- End stop for the nut of a finger's screw drive. The controller finds its zero by running the nut gently onto it, with 13 N.
- One lies at each end of the stroke, on flat aluminium 9.2 mm wide. From the screw's axis the flat runs 4.4 mm to the front; at 3.7 mm to the back a wall rises, with a 1.5 mm radius in the corner.
- Screw: M4, turning, greased.
- Nut: a barrel lying crosswise, 7 mm in diameter. At the ends of its stroke it leaves 2.3 mm to one flat and 2.4 mm to the other.
- The same piece must serve both ends. 960 a year.

Both gaps are just under 2.5 mm, so a 2.5 mm sheet meets the nut at either end and is pressed by only 0.1 to 0.2 mm. The motor feels a soft rise, and the nut can't jam against metal.

NBR stands the screw's grease. The outline is flat, so it is laser-cut from sheet and needs no mould.

The pad is 8.8 mm wide and reaches 4.2 mm to the front, just inside the flat. At the back it ends at 2.1 mm, because the corner radius begins at 2.2 mm and would lift its edge.

A 4.6 mm slot, open to the back, clears the thread by 0.3 mm all round, so the turning screw doesn't chew the rubber. The pad is bonded to the flat.

CAD program (FreeCAD, mm):

```python
"""Buffer."""

import FreeCAD as App
import Part
from FreeCAD import Vector

BUFFER_W = 8.8
BUFFER_Y = (-4.2, 2.1)
BUFFER_SLOT = 4.6
BUFFER_T = 2.5

thickness = BUFFER_T

x = BUFFER_W / 2
r = BUFFER_SLOT / 2
y0, y1 = BUFFER_Y

# Plate outline with a round-bottomed slot open at the top edge
sides = Part.makePolygon([
    Vector(-r, 0, 0),
    Vector(-r, y1, 0),
    Vector(-x, y1, 0),
    Vector(-x, y0, 0),
    Vector(x, y0, 0),
    Vector(x, y1, 0),
    Vector(r, y1, 0),
    Vector(r, 0, 0),
])
slot_end = Part.Arc(Vector(r, 0, 0), Vector(0, -r, 0), Vector(-r, 0, 0)).toShape()
profile = Part.Face(Part.Wire(sides.Edges + [slot_end]))

rubber = profile.extrude(Vector(0, 0, thickness))

result = rubber
Part.show(result)
```
